- Closes a service opening in the flat side of an electronics cabinet on a drywall site. Fine gypsum dust must stay out.
- Datum: the opening's lower rear corner; forward and up are positive.
- Opening corners: (0, 0), (221, 0), (221, 475), (186, 530) and (0, 530) mm.
- M4 threads in the cabinet at (213, -14), (-12, -14), (213, 510) and (-12, 535). Their rims stand 0.5 mm proud.
- A foam seal 8 mm wide and 0.8 mm thick runs round the opening.
- Flat room: from -29 to 296 mm forward and from -47 to 590 mm up. The cabinet's top lines fall 7° toward the front.
- An earth lead ends on the inner face at (26, 235).
- People handle it at every service. Two per machine, 24 a year.

The proud thread rims set the closed gap at 0.5 mm, so they squeeze the 0.8 mm foam by the same amount at each screw. The door can then be a plain flat panel with no flanges or hinges.

I use 2 mm DC01. Twelve screws hold it, no more than 140 mm apart, and thinner sheet would bow more between them. With the brief's four alone, over 500 mm apart on the long sides, even 2 mm would be too limp to keep the dust out: foam that pushes back with only 10 kPa puts 0.08 N/mm on each long side, which would bow half the door's width by about 5 mm over 549 mm, while the squeeze is only 0.3 mm. So the door has eight more holes, at (-12, 123), (-12, 260), (-12, 398), (233, 117), (233, 248), (233, 379), (100, -14) and (100, 542). The same foam then bows it by less than 0.1 mm, even if only a strip 30 mm wide along the edge resists. I ask the cabinet's designer for eight M4 threads to match on each side, their rims 0.5 mm proud like the other four. The price is twelve screws to undo at every service. Steel also lets the earth stud be welded on. The panel is 266 mm wide and 619 mm high at the rear, enough to cover the seal and take all twelve screws. Its top edge falls 7° with the cabinet.

Corners are rounded to 28 mm at the front and 6 mm at the rear. The holes are 4.5 mm. Laser cutting needs no tool, and the outline is broken by 0.3 mm because hands hold it.

CAD program (OpenSCAD, mm):

```openscad
// Cabinet door. Drawn at y = 0 to -SKIN, with x forward and z up. The opening's lower rear corner, the brief's datum, lies at x = -641, z = 565.

$fn = 96;

EDGE_BREAK = 0.3;  // on sheet that a hand meets and that is too large to tumble
RIM_Z = 458;
RIM_H = 60;
SLOPE = 7;  // all top lines fall toward the front
SKIN = 2;
CAB_Z = RIM_Z + RIM_H;
CAB_DOOR_X0 = -668;
CAB_DOOR_X1 = -402;
CAB_DOOR_TOP = 1143;
CAB_DOOR_SCREWS = [[-428, 551], [-653, 551], [-428, 1075], [-653, 1100]];
CAB_DOOR_MID_SCREWS = [[-653, 688], [-653, 825], [-653, 963], [-408, 682], [-408, 813], [-408, 944], [-541, 551], [-541, 1107]];  // between the corners, so that the sheet keeps the foam squeezed
CLEAR_4 = 4.5;
FALL = tan(SLOPE);
REAR_R = 6;
FRONT_R = 28;
eps = 0.01;

// Height of the centre of a corner of radius r that touches the sloping top line.
function top_centre(x, r) = CAB_DOOR_TOP - FALL * (x - CAB_DOOR_X0) - r / cos(SLOPE);

// Round corner of the sheet, chamfered from both faces.
module corner(x, z, r) {
    // One facet per degree puts a vertex where the sloping top line touches.
    translate([x, z, 0]) {
        cylinder(r = r - EDGE_BREAK, h = SKIN, $fn = 360);
        translate([0, 0, EDGE_BREAK])
            cylinder(r = r, h = SKIN - 2 * EDGE_BREAK, $fn = 360);
    }
}

module sheet() {
    rear = CAB_DOOR_X0 + REAR_R;
    front = CAB_DOOR_X1 - FRONT_R;
    bottom = CAB_Z + 6;
    hull() {
        corner(rear, bottom + REAR_R, REAR_R);
        corner(front, bottom + FRONT_R, FRONT_R);
        corner(front, top_centre(front, FRONT_R), FRONT_R);
        corner(rear, top_centre(rear, REAR_R), REAR_R);
    }
}

module holes(points, d, depth) {
    for (p = points)
        translate([p[0], p[1], -eps])
            cylinder(d = d, h = depth + 2 * eps);
}

rotate([90, 0, 0])
    difference() {
        sheet();
        holes(concat(CAB_DOOR_SCREWS, CAB_DOOR_MID_SCREWS), CLEAR_4, SKIN);
    }
```
